A wire feeder on a welding robot needs its fixed side closed against spatter, from the deck up to the edge of its flat roof, and the panel must come off with a hex key; 200 a year. Two end walls, 170 mm apart over their outer faces, offer flanges with M4 clinch nuts 11 mm inside each end, at 30 and 180 mm above the deck. The flanges run from 22 to 200 mm above the deck; below and above them the walls' upright edges stand 4 mm inboard of the flange faces. The walls' lower edges are 4 mm above the deck; the foot flanges under them rest on it, but end 12 mm inboard of the flange faces. From 212 mm up, the end walls' edges slope inward at about 40°, starting 4 mm inboard of the flange faces, to 234 mm high and 31 mm inboard, and the roof's top face is at 240 mm with its edge 35.5 mm inboard. The flanges on the walls' level top edges, which carry the roof, end 40 mm inboard.

One sheet can close both the upright side and the sloping shoulder, so there is no seam at the eaves for spatter to enter. It is 2 mm DC01, laser-cut and bent once by 50°, then tumbled and powder coated.

The panel is 170 mm long, flush with the end walls' outer faces. Its lower edge stays 0.5 mm above the deck, so that it hangs on its screws and doesn't jam on the deck.

The bend has an inner radius of 2 mm. Above it the sheet runs on straight for 44.5 mm, along the end walls' shoulders, and stops just short of the roof's edge, which leaves room for paint and bending error. The bend also stiffens the long upper edge, which has no screws of its own.

The four holes are plain Ø4.5, because the nuts are already in the end walls.

On its own, the sheet would leave its four corners open to spatter: below and above the flanges there is a slot 4 mm wide between the end wall's edge and the panel, 22 mm high at the deck and 12 mm high under the eaves, where the shoulder narrows it. At the deck an opening 4 mm high also runs on for 8 mm under the end wall, as far as its foot flange, and at the roof one up to 4 mm high runs for 9 mm over the end wall, as far as its roof flange. So the panel has a strip of self-adhesive silicone foam in each corner, 6 mm thick and 10 mm wide, stuck inside its ends after coating, from the lower edge to 22 mm and from 200 to 209 mm above the deck, so that it butts on the flange; the end wall's edge presses it to 4 mm. The upper strips' top ends are cut at 40°, rising to 214 mm on the inner face, to fill the corner under the shoulder. The 8 mm under each end wall is filled with silicone sealant, flush with the wall's edge, and left to cure before the panel goes on, so that the panel still comes off. The 9 mm over each end wall is filled likewise before the panel and the roof go on, level with the roof flange and trimmed to the slope of the wall's edge.

The part in build123d (millimetres):

```python
"""Feeder side, lying on its outer face: x runs along it from the middle, y up from the deck, and z into the feeder."""

import math
from typing import NamedTuple
from build123d import *

class Holes(NamedTuple):
    """Like holes, from the height mouth to the height end: drill, spot, ream, tap (blind) or thread (through)."""
    plane: Plane
    points: list
    d: float
    mouth: float
    end: float
    kind: str = "drill"


class Sheet(NamedTuple):
    """A sheet piece. A flange is (start, end, [(angle, straight), ...]) on an edge of the flat face."""
    t: float
    shape: list
    cutouts: list = []
    flanges: list = []
    holes: list = []
    r: float = 0


def disc(d, u=0, v=0):
    return [(u, v, d / 2)]


def rounded(*corners):
    """The outline of a polygon (u, v, corner radius), given anticlockwise."""
    shape = []
    for before, here, after in zip(corners[-1:] + corners, corners, corners[1:] + corners[:1]):
        p = Vector(here[:2])
        a, b = (Vector(before[:2]) - p).normalized(), (Vector(after[:2]) - p).normalized()
        sine = b.cross(a).Z
        centre = p + (a + b) * here[2] / abs(sine)
        shape.append((centre.X, centre.Y, math.copysign(here[2], sine)))
    return shape


def polar(radius, angle, u=0, v=0):
    return u + radius * math.cos(math.radians(angle)), v + radius * math.sin(math.radians(angle))


def grid(us, vs):
    return [(u, v) for u in us for v in vs]


PLAN = Plane.XY
THREAD_PITCH = {3: 0.5, 4: 0.7, 5: 0.8, 6: 1, 8: 1.25, 10: 1.5, 12: 1.75, 16: 2}
CLEAR = {3: 3.4, 4: 4.5, 5: 5.5, 6: 6.6, 8: 9, 10: 11, 12: 13.5}
CLINCH_HOLE = 5.4
FEEDER_HALF = 86
FEEDER_LONG = 170
FEEDER_HIGH = 240
ROOF_HALF = 50
ROOF_SLOPE = 40
FEEDER_SHEET = 2
EAVES = FEEDER_HIGH - (FEEDER_HALF - ROOF_HALF) * math.tan(math.radians(ROOF_SLOPE))
FEEDER_ROWS = (11 - FEEDER_LONG / 2, FEEDER_LONG / 2 - 11)  # screws in the end walls' flanges
WALL_SCREW_HIGH = (30, 180)
HINGE_AT = (-38, 38)
HINGE_SCREW = 11


def string(shape):
    """Where the string meets each circle of an outline: (first point, middle, last point, radius, degrees turned)."""
    normals = [math.degrees(math.atan2(b[1] - a[1], b[0] - a[0]) - math.acos((a[2] - b[2]) / math.dist(a[:2], b[:2])))
               for a, b in zip(shape, shape[1:] + shape[:1])]
    arcs = []
    for (u, v, r), arrives, leaves in zip(shape, normals[-1:] + normals, normals):
        turn = (leaves - arrives) % 360 - 360 * (r < 0)
        arcs.append((*(polar(r, arrives + turn * k, u, v) for k in (0, 0.5, 1)), r, turn))
    return arcs


def sketch(plane, shape, height=0):
    with BuildSketch(plane.offset(height)) as drawn:
        if len(shape) == 1:
            with Locations(shape[0][:2]):
                Circle(shape[0][2])
        else:
            arcs = string(shape)
            with BuildLine():
                for (first, middle, last, r, _), following in zip(arcs, arcs[1:] + arcs[:1]):
                    if r:
                        ThreePointArc(first, middle, last)
                    Line(last, following[0])
            make_face()
    return drawn.sketch


def pad(plane, shape, start, end, mode=Mode.ADD):
    """Extrudes an outline between two heights."""
    extrude(sketch(plane, shape, start), end - start, dir=plane.z_dir, mode=mode)


def turned(plane, profile, mode=Mode.ADD):
    """Revolves corners (diameter, height[, radius]) about the plane's normal."""
    corners = [(c[0] / 2, c[1], c[2] if len(c) > 2 else 0) for c in profile]
    if sum(a[0] * b[1] - a[1] * b[0] for a, b in zip(corners, corners[1:] + corners[:1])) < 0:
        corners.reverse()
    revolve(sketch(Plane(plane.origin, plane.x_dir, -plane.y_dir), rounded(*corners)), Axis(plane.origin, plane.z_dir), mode=mode)


def steps(*rows):
    """The profile of a stepped round: height, diameter, height, diameter, ..., height."""
    return [(d, h) for d, low, high in zip(rows[1::2], rows[0::2], rows[2::2]) for h in (low, high)]


def barrel(outside, inside=None, plane=PLAN, mode=Mode.ADD):
    """Revolves what lies between an outside and an inside profile; without the latter it is solid."""
    turned(plane, outside + (inside or [(0, outside[0][1]), (0, outside[-1][1])])[::-1], mode)


def seats(holes, grip=0):
    """A place at each hole, grip above its mouth, with z pointing out of the work."""
    out = math.copysign(1, holes.mouth - holes.end)
    return [holes.plane.location * Pos(u, v, holes.mouth + out * grip) * Rot(90 - 90 * out, 0, 0) for u, v in holes.points]


def pilot(holes):
    """The drill that goes before a tap or reamer: diameter, and depth to its shoulder."""
    depth = abs(holes.end - holes.mouth)
    if holes.kind == "ream":
        return round(holes.d - (0.2 if holes.d < 13 else 0.5), 1), depth + 1
    return round(holes.d - THREAD_PITCH[holes.d] + 0.01, 1), depth + 2 * THREAD_PITCH[holes.d]


def drill(*patterns):
    for holes in patterns:
        wall = steps(0, holes.d, -abs(holes.end - holes.mouth))
        with BuildPart(mode=Mode.PRIVATE) as hole:
            if holes.kind in ("tap", "ream"):
                d, depth = pilot(holes)
                turned(PLAN, [(0, 0), *wall, (d, wall[-1][1]), (d, -depth), (0, -depth - d / 2 / math.tan(math.radians(70)))])
            else:
                barrel(wall)
        add([place * hole.part for place in seats(holes)], mode=Mode.SUBTRACT)


def fold(sheet):
    """Builds a sheet piece: the flat face, its cut-outs, the flanges and the holes drilled after bending."""
    pad(PLAN, sheet.shape, 0, sheet.t)
    for start, end, bends in sheet.flanges:
        edge = Vector(start) - Vector(end)
        plane = Plane(Vector(end), Vector(0, 0, 1).cross(edge), edge)
        with BuildSketch(plane, mode=Mode.PRIVATE) as profile:
            with BuildLine():
                tips = []
                for lift in (0, sheet.t):
                    here, heading = Vector(0, lift), 0
                    for angle, straight in bends:
                        radius = sheet.r + (sheet.t - lift if angle > 0 else lift)
                        here = JernArc(here, polar(1, heading), radius, angle) @ 1
                        heading += angle
                        here = PolarLine(here, straight, heading) @ 1
                    tips.append(here)
                Line(*tips)
                Line((0, 0), (0, sheet.t))
            make_face()
        extrude(profile.sketch, edge.length, dir=edge.normalized())
    for shape in sheet.cutouts:
        pad(PLAN, shape, 0, sheet.t, Mode.SUBTRACT)
    drill(*sheet.holes)


def side_wall(door):
    """The feeder's fixed right side, or its door on the left."""
    t, half, angle = FEEDER_SHEET, FEEDER_LONG / 2, 90 - ROOF_SLOPE
    setback = 2 * t * math.tan(math.radians(angle / 2))
    slope = (FEEDER_HALF - ROOF_HALF) / math.cos(math.radians(ROOF_SLOPE))
    roof = Plane(Pos(0, EAVES, 0) * Rot(angle, 0, 0))
    return Sheet(t, rounded((-half, 0.5, 2), (half, 0.5, 2), (half, EAVES - setback, 0), (-half, EAVES - setback, 0)),
                 [disc(CLEAR[4], *p) for p in grid(FEEDER_ROWS, WALL_SCREW_HIGH[:2 - door])],
                 [((half, EAVES - setback), (-half, EAVES - setback), [(angle, slope - setback - 0.6)])],
                 [Holes(roof, grid(HINGE_AT, (slope - HINGE_SCREW,)), CLINCH_HOLE, 0, t)] * door, t)


# After coating, a strip of silicone foam, 6 x 10, is stuck inside each corner, where the end walls have no flange; the strips aren't drawn
sheet = side_wall(False)

with BuildPart() as part:
    fold(sheet)

result = part.part
```
